The fixed stage of a glass lifter's telescopic boom. Distances run along the boom from its pivot axis.

- An inner boom, 130 x 90 mm outside, slides in it. Pads and shims between them take about 9 mm on each side.
- The front pads are centred at 1,250 mm. Each is held by the tips of two M10 screws, 66 mm apart across the boom, that come in from a collar outside.
- The boom's centre line runs 202 mm above the pivot. Plates welded to its sides carry the pivot and, at 474 mm, the lift ram's pin.
- Load with the boom level: 5.9 kN at 2,320 mm, or 2.9 kN at 3,090 mm. A pane held sideways puts the 5.9 kN 300 mm off centre.
- Raised to 63°, the rear end swings past the operator's tiller, which stands 338 mm from the pivot. Fingers must not be trapped.
- 150 a year, outdoors.

The inner boom and its pads need a bore of about 148 x 108 mm. A cold-formed hollow section of 160 x 120 x 6 gives just that, and the only work left is sawing, drilling and grinding the weld bead inside the mouth.

Bending peaks at the lift pin: 5.9 kN x 1,845 mm = 10.9 kNm, over 140 cm³, is 78 MPa, even if the inner boom takes none of it. The sideways pane adds 1.8 kNm of torque, about 8 MPa of shear in a closed tube. S355 leaves room for the boom's own weight and for knocks.

The tube ends at 1,280 mm, 30 mm past the pads' centre. Eight 11 mm holes, two in each face, pass the M10 screw tips. The section's inner weld bead can stand some 2 mm high. The rear pads are grooved to slide over it, but one front pad's flat shim would rock on it, so the bead is ground flush over the last 65 mm, 5 mm more than the shim covers, before the pads go in.

At the rear it is sawn at 22° through a point 143 mm behind the pivot, so that the upper edge is the shorter. That corner then swings at 303 mm and stays 35 mm from the tiller. A square cut at the same point would swing at 316 mm and leave 22 mm, which can trap a finger.

CAD program (FreeCAD, mm):

```python
"""Outer boom. z runs along it from the pivot axis and +x is up; the origin lies on the tube's centre line, 202 mm above the pivot."""

import FreeCAD as App
import Part
from FreeCAD import Vector

OUTER = (160, 120)
BOOM_WALL = 6
OUTER_TAIL = -143
TAIL_MITRE = 22
OUTER_MOUTH = 1280
COLLAR_L = 60
FRONT_PAD_PITCH = 66
X = Vector(1, 0, 0)
Y = Vector(0, 1, 0)


def grid(w, h, centre=(0, 0)):
    """The corners of a hole pattern w by h."""
    return sorted({(centre[0] + i * w / 2, centre[1] + j * h / 2) for i in (-1, 1) for j in (-1, 1)})


COLLAR_U = OUTER_MOUTH - COLLAR_L / 2


def rounded_bar(w, h, radius, z, length):
    bar = Part.makeBox(w, h, length, Vector(-w / 2, -h / 2, z))
    return bar.makeFillet(radius, [e for e in bar.Edges if e.BoundBox.ZLength > length / 2])


def hollow(w, h, wall, z, length):
    """A cold-formed hollow section, EN 10219."""
    outside = rounded_bar(w, h, 2 * wall, z, length)
    inside = rounded_bar(w - 2 * wall, h - 2 * wall, wall, z, length)
    return outside.cut(inside)


def drilled(shape, d, depth, way, *mouths):
    return shape.cut([Part.makeCylinder(d / 2, depth, Vector(*mouth), way) for mouth in mouths])


def mitre(shape, z, angle):
    """A saw cut through the axis at z, which rises toward +x by the angle."""
    h, w = OUTER
    waste = Part.makeBox(4 * h, 2 * w, 2 * h, Vector(-2 * h, -w, -2 * h))
    waste.Placement = App.Placement(Vector(0, 0, z), App.Rotation(Y, -angle)) * waste.Placement
    return shape.cut(waste)


def make_outer_boom():
    """The inner weld bead isn't drawn; it is ground flush over the last 65 mm at the mouth, where a front pad's shim lies on the wall."""
    h, w = OUTER
    part = hollow(h, w, BOOM_WALL, OUTER_TAIL - h, OUTER_MOUTH - OUTER_TAIL + h)
    part = mitre(part, OUTER_TAIL, TAIL_MITRE)
    part = drilled(part, 11, h, X, *[(-h / 2, y, COLLAR_U) for y, _ in grid(FRONT_PAD_PITCH, 0)])
    part = drilled(part, 11, w, Y, *[(x, -w / 2, COLLAR_U) for x, _ in grid(FRONT_PAD_PITCH, 0)])
    return part


result = make_outer_boom()
Part.show(result)
```
